- Holds a capillary cell and its optics in line, at 50 °C and in the dark.
- Datum: the cell's window; x back, y left, z up.
- Cell: 20 wide, 14 high, its back at x 2. It slides 12 mm right, then comes out forward; its capillaries run along y.
- Two laser beams arrive from behind at z ±65. Mirrors on 12.7 mm posts, turned by heads at z ±83, send them to the window.
- Lens slides, 22 x 10, at y 4, z ±48.5, move along x. An M3 x 20 screw at y 9 sets each against a spring 10 long.
- Collecting lens: barrel 30 x 40, front at x 14.
- A flap in front turns on a 3 mm pin at x -7, z -25.5, and shuts by an 8 mm magnet. Its two foam pads, 6 wide and 10 high, press on the cell at y ±6.5.
- Insulating plate behind, at x 55; M4 screws at y ±21, z ±45.
- Heater 40 x 40, 30 W, below; sensor 4 x 45.
- An oven wall stands at y -28.
- A light shield covers the capillaries on the left, from y 26 to 50; M3 screws at x 7.5, z ±5.
- 500 a year.

Every optical part refers to the same window, so one solid block carries them all; separate brackets would each add an error and warm up differently. Aluminium spreads the heater's warmth. Measuring 65 x 52 x 166 mm, it weighs about 1.3 kg, and 30 W lifts that by 25 K in about 16 minutes before losses.

It is milled from all sides, with reamed bores for posts and hinge pin, then anodised black against stray light. The 52 mm width leaves 2 mm to the oven wall.

The cell's pocket is 34 mm long: 20 for the cell, 12 for its slide and 1 mm at each end. A 5 mm slot across the front lets the capillaries through. The posts turn in 12.73 mm bores, and set screws lock posts and slides after aiming. Behind the window a 10 mm aperture opens into the 30.1 mm lens bore, so light from elsewhere is cut off. The front is recessed 6 mm, which puts the flap inside a step. The step alone isn't light-tight: the cell's pocket runs 5 mm past the recess on the right, the slot is open on both sides, and the flap's pads, 10 mm high in a 14.1 mm pocket, leave 2 mm free above and below. The flap's designer is therefore asked for pads 14 mm high, which leave only 0.05 mm. As the flap shuts, their upper edges swing in 0.6 mm too high for the pocket, and the foam gives by that much.

The part in CadQuery (millimetres):

```python
"""Detection block."""

import cadquery as cq

PITCH = {3: 0.5, 4: 0.7}
TIGHT = {3: 2.98}  # reamed bores that grip a ground pin
ARRAY_DRAW = 12
BEAM_Z, POST, POST_END = 65, 12.7, 18
TOWER_X = 74.98
LENS = 30
CELL_SIZE = (20, 14)
INSULATOR = 55
LENS_SLIDES = (48.5, -48.5)
LENS_SCREW, SLIDE_WEB, SPRING_LENGTH = (-5, 9), 3, 10
WIDTH, HEIGHT = 52, 2 * (BEAM_Z + POST_END)


def across(x):
    """A workplane at this x, with y and z as its axes."""
    return cq.Workplane("YZ", origin=(x, 0, 0))


def threaded(places, d, length):
    """Tapped holes for screws of this length, running on past their tips."""
    depth = length + 2 * PITCH[d]
    thread = places.circle(d / 2).extrude(depth)
    core = places.circle((d - PITCH[d]) / 2).extrude(depth + 2 * PITCH[d])
    return thread.union(core)


body = across(-10).rect(WIDTH, HEIGHT).extrude(INSULATOR + 10).edges("|X").fillet(2)

body = body.cut(across(-10).rect(36, 60).extrude(6).edges("|X").fillet(2.5))
body = body.cut(
    across(-10)
    .center(-ARRAY_DRAW / 2, 0)
    .rect(CELL_SIZE[0] + ARRAY_DRAW + 2, CELL_SIZE[1] + 0.1)
    .extrude(12)
    .edges("|X")
    .fillet(2.5)
)  # the cell slides here
body = body.cut(across(-10).rect(WIDTH, 5).extrude(11))

slide_end = LENS_SCREW[0] + SLIDE_WEB + SPRING_LENGTH
body = body.cut(
    across(-10)
    .pushPoints([(4, z) for z in LENS_SLIDES])
    .rect(22, 10)
    .extrude(slide_end + 10)
    .edges("|X")
    .fillet(3.5)
)

# Bores toward the back for the two beams and the fluorescence
body = body.cut(across(0).pushPoints([(0, BEAM_Z), (0, -BEAM_Z)]).circle(6.5 / 2).extrude(60))
body = body.cut(across(0).circle(10 / 2).extrude(14))
body = body.cut(across(14).circle((LENS + 0.1) / 2).extrude(46))

# Mirror posts
body = body.cut(cq.Workplane("XY").circle(6.5 / 2).extrude(HEIGHT / 2, both=True))
for z in (BEAM_Z - 6, -BEAM_Z - POST_END):
    body = body.cut(
        cq.Workplane("XY", origin=(0, 0, z)).circle((POST + 0.03) / 2).extrude(POST_END + 6)
    )

# The flap's pivot, the heat sensor and the flap's magnet
body = body.cut(
    cq.Workplane("XZ").center(-7, -25.5).circle(TIGHT[3] / 2).extrude(WIDTH / 2, both=True)
)
body = body.cut(
    cq.Workplane("XY", origin=(8, -17, -BEAM_Z - POST_END)).circle(4.1 / 2).extrude(45)
)
body = body.cut(across(-4).center(-9, 21).circle(8.1 / 2).extrude(3))

# Detector, shield and lens screws
detector_seats = cq.Workplane("ZY", origin=(TOWER_X, 0, 0)).rarray(90, 42, 2, 2)
shield_seats = cq.Workplane("XZ", origin=(0, 46.5, 0)).pushPoints([(7.5, -5), (7.5, 5)])
lens_seats = across(LENS_SCREW[0]).pushPoints([(LENS_SCREW[1], z) for z in LENS_SLIDES])
body = body.cut(threaded(detector_seats, 4, 30))
body = body.cut(threaded(shield_seats, 3, 30))
body = body.cut(threaded(lens_seats, 3, 20))

# Set screws of the collecting lens and the lens slides, then of the mirror posts
body = body.cut(
    cq.Workplane("XZ", origin=(0, 35, 0))
    .pushPoints([(36, 0)] + [(-2, z) for z in LENS_SLIDES])
    .circle(4 / 2)
    .extrude(22)
)
body = body.cut(
    cq.Workplane("XZ", origin=(0, POST / 2 + 20, 0))
    .pushPoints([(0, BEAM_Z + 13), (0, -BEAM_Z - 13)])
    .circle(4 / 2)
    .extrude(22)
)

result = body
```
